- Job: holds the lid of a pool robot on its tub, opened by hand; one on each side.
- Datum: y outward from the robot's mid-plane, z up from the ground, x from the latch's middle.
- Tub: a downward-facing seat at z 16, with bosses for two 2.9 mm tapping screws at x ±15.5, y 128. Pocket and lid leave a width of 68.7 mm.
- Lid: ledge top at z 78, outer face at y 139.3. It comes down from above and must snap on. Above the ledge it has a recess for the fingers, with the back wall at y 127.
- Two tub ribs can serve as stops: inner faces at y 145.9, from x ±30.7 outward, lower ends at z 47.
- A clip-on bumper grips a bar 54 mm wide, 12 mm high and 2.5 mm thick, outer face at y 164, top at z 63.
- Load: 60 N upward on the ledge when the full robot is lifted.
- Pool water and sun. 100,000 a year.

The latch must spring by hand yet hold 60 N. It is moulded in ASA for the sun, in one piece with its spring.

The foot screws up against the seat and is the only part meant to bend. Four ribs stiffen the upright panel. The foot bends at about y 134, and the hook bears between y 135.8 and 139.3. The lift therefore acts only a few millimetres outside the bending line, and turns the hook inward: it presses the latch shut, not open.

The hook laps the ledge by 3.5 mm with 0.3 mm of play above it. Nine sloping ramps let the lid push it aside, and the cut upper corners guide the lid on. An ear at each side meets the tub's rib after the hook has moved almost 6 mm: enough to free it, before the foot takes a set.

The bumper's loop stands on the panel, with its slot formed by a slide.

The model, in build123d:

```python
"""Latch."""

import cmath
import math
from build123d import *

WALL = 2.5
DRAFT = 1.0  # degrees
LEAST_DRAFT = 0.6  # on ribs, bosses, bores and deep walls
CLEAR = 3.3
FINGER_RECESS = [(125, 122.5, 9), (78, 127, 8)]  # z, y of the back wall, corner radius
LOOP_HALF = 27
LATCH_HALF = 34
LATCH_HOOK_Z = FINGER_RECESS[1][0]
LATCH_FOOT_Z = 16
LATCH_OUTSIDE = [(122.5, 13.6), (144.5, 13.3, 5), (153.6, 47, 30), (153.8, 67, 6), (142.5, 85.5)]
LATCH_INSIDE = [(140.2, 84.2), (151.3, 66.3, 3.5), (151.1, 47.3, 27.5), (142.6, LATCH_FOOT_Z + 0.2, 2.5), (122.5, LATCH_FOOT_Z - 0.05)]
LATCH_PANEL, LATCH_RAMPS, LATCH_RAMP_PITCH = (-31.5, 31.5, 39, 66.3, 5), 9, 7.5
SIDE_LOOP_Y, SIDE_LOOP_Z, SIDE_LOOP_H = 164, 63, 12
LATCH_SCREWS, LATCH_SCREW_Y = (-15.5, 15.5), 128
LATCH_CATCH = 3.5
LATCH_PLAY = 0.3
LATCH_RIB_Y = 140
LATCH_RIBS = 4
LATCH_RIB_PITCH = 18
LIP_Y = 139.3
LATCH_EAR_Y = 142.3
LATCH_EAR_Z = (47, 56)
LATCH_CORNER = (3.5, 7)
AXES = {"x": Vector(1, 0, 0), "y": Vector(0, 1, 0), "z": Vector(0, 0, 1)}


def slope(degrees):
    return math.tan(math.radians(degrees))


def outline(points, axis, at, grow=0.0):
    """A closed wire square to the axis through corners (u, v, radius), moved outward by grow."""
    spot = lambda c: Vector(*{"x": (at, c.real, c.imag), "y": (c.real, at, c.imag), "z": (c.real, c.imag, at)}[axis])
    p = [complex(*q[:2]) for q in points]
    hand = math.copysign(1, sum((p[i - 1].conjugate() * p[i]).imag for i in range(len(p))))
    marks = []
    for i, q in enumerate(points):
        a, b = p[i] - p[i - 1], p[(i + 1) % len(p)] - p[i]
        a, b = a / abs(a), b / abs(b)
        half = cmath.phase(b / a) / 2
        out, convex = -1j * hand * (a + b) / abs(a + b), math.copysign(1, half * hand)
        corner = p[i] + out * grow / math.cos(half)
        r = max(q[2] + convex * grow, 0.2) if len(q) > 2 and q[2] else 0
        leg = r * abs(math.tan(half))
        marks.append((corner - a * leg, corner - convex * out * r * (1 / math.cos(half) - 1), corner + b * leg, r))
    edges = []
    for (start, middle, end, r), following in zip(marks, marks[1:] + marks[:1]):
        if r:
            edges.append(Edge.make_three_point_arc(spot(start), spot(middle), spot(end)))
        edges.append(Edge.make_line(spot(end), spot(following[0])))
    return Wire(edges)


def rect(u0, u1, v0, v1, r=0.0):
    return [(u0, v0, r), (u1, v0, r), (u1, v1, r), (u0, v1, r)]


def about_v(half):
    """The whole of an outline that is symmetric about its v axis."""
    return half + [(-q[0], *q[1:]) for q in half[::-1] if q[0]]


def lofted(points, axis, stages, ruled=True):
    """A loft through one outline at stages (place along the axis, growth)."""
    return Solid.make_loft([outline(points, axis, at, grow) for at, grow in stages], ruled)


def sketch(points, axis, at, grow=0.0):
    """The face inside an outline; it looks along the axis."""
    face = Face(outline(points, axis, at, grow))
    return face if face.normal_at().dot(AXES[axis]) > 0 else -face


def prism(points, axis, a, b, grow=0.0):
    return Solid.extrude(Face(outline(points, axis, a, grow)), AXES[axis] * (b - a))


def drawn(points, axis, a, b, grow=0.0, draft=DRAFT):
    """A prism that narrows from a toward b by its draft."""
    return lofted(points, axis, [(a, grow), (b, grow - abs(b - a) * slope(draft))])


def latch_loop_slot():
    return drawn(rect(WALL - LOOP_HALF, LOOP_HALF - WALL, 154.2, SIDE_LOOP_Y - WALL, 1), "z", 90, SIDE_LOOP_Z - SIDE_LOOP_H - 1, 0.2, 0.55)


def latch_window():
    """The window behind an ear of the latch, in which the tub's rib stands."""
    return drawn(rect(LATCH_EAR_Y, 150, LATCH_EAR_Z[0] - 2, LATCH_EAR_Z[1] + 2), "x", LATCH_HALF + 1, 28.3)


under_face = lambda depth: prism(LATCH_OUTSIDE + [(LATCH_OUTSIDE[0][0], LATCH_OUTSIDE[-1][1])], "x", -40, 40, -depth)
tip, hook_z, top = LIP_Y - LATCH_CATCH, LATCH_HOOK_Z + LATCH_PLAY, LATCH_OUTSIDE[-1][1]
lead_in = prism([(tip, hook_z - 1), (146, hook_z - 1), (141.2, 84.6), (140.2, 84.4), (tip, hook_z + 0.8)], "x", -40, 40)
ramp = lead_in & drawn(rect(-0.9, 0.9, hook_z + 0.5, 90), "y", 144, tip + 0.5)
web = drawn(rect(-0.85, 0.85, LATCH_FOOT_Z - 1, hook_z + 1), "y", 153, LATCH_RIB_Y, draft=LEAST_DRAFT) & under_face(1.5)
groove = prism(rect(*LATCH_PANEL), "y", 150, 154.1) - prism(rect(*LATCH_PANEL), "y", 149, 155, -1.6) - under_face(0.7)
flute = prism(about_v([(1.2, 26), (2.2, 15.5)]), "y", 138, 150) - under_face(0.8)
ear = (drawn(rect(26.6, LATCH_HALF - 0.1, *LATCH_EAR_Z), "y", 153, LATCH_RIB_Y + 0.1, draft=LEAST_DRAFT) & under_face(1.5)) - latch_window()
corner = prism([(LATCH_HALF - 2 * LATCH_CORNER[0], top + LATCH_CORNER[1]), (LATCH_HALF + LATCH_CORNER[0], top - 2 * LATCH_CORNER[1]), (45, 100)], "y", 130, 160)
with BuildPart() as latch:
    extrude(sketch(LATCH_OUTSIDE + LATCH_INSIDE, "x", 0), LATCH_HALF, both=True)
    # Hook, with ramps that the cover pushes aside
    add(drawn(rect(3 - LATCH_HALF, LATCH_HALF - 3, hook_z - 0.1, hook_z + 2.3), "y", 144.6, tip, draft=LEAST_DRAFT) & lead_in)
    with GridLocations(LATCH_RAMP_PITCH, 0, LATCH_RAMPS, 1):
        add(ramp)
    # Ribs leave only the foot to bend, straight under the hook, so that the full robot's weight can't spring it open
    with GridLocations(LATCH_RIB_PITCH, 0, LATCH_RIBS, 1):
        add(web)
    # The ears meet the tub's ribs when the hook has come out by 6, before the foot takes a set
    add([ear, ear.mirror(Plane.YZ)])
    # The cut corners lead the cover's notch on.
    add([corner, corner.mirror(Plane.YZ)], mode=Mode.SUBTRACT)
    # Loop for the clip-on bumper, with a groove round it
    add(drawn(rect(-LOOP_HALF, LOOP_HALF, SIDE_LOOP_Z - SIDE_LOOP_H, SIDE_LOOP_Z, 1.5), "y", 152.5, SIDE_LOOP_Y))
    add(latch_loop_slot(), mode=Mode.SUBTRACT)
    add(groove, mode=Mode.SUBTRACT)
    with Locations(*[(x, 0, 0) for x in LATCH_SCREWS]):
        add(flute, mode=Mode.SUBTRACT)
    with Locations(*[(x, LATCH_SCREW_Y, LATCH_FOOT_Z) for x in LATCH_SCREWS]):
        Hole(CLEAR / 2, 2 * WALL)

result = latch.part
```
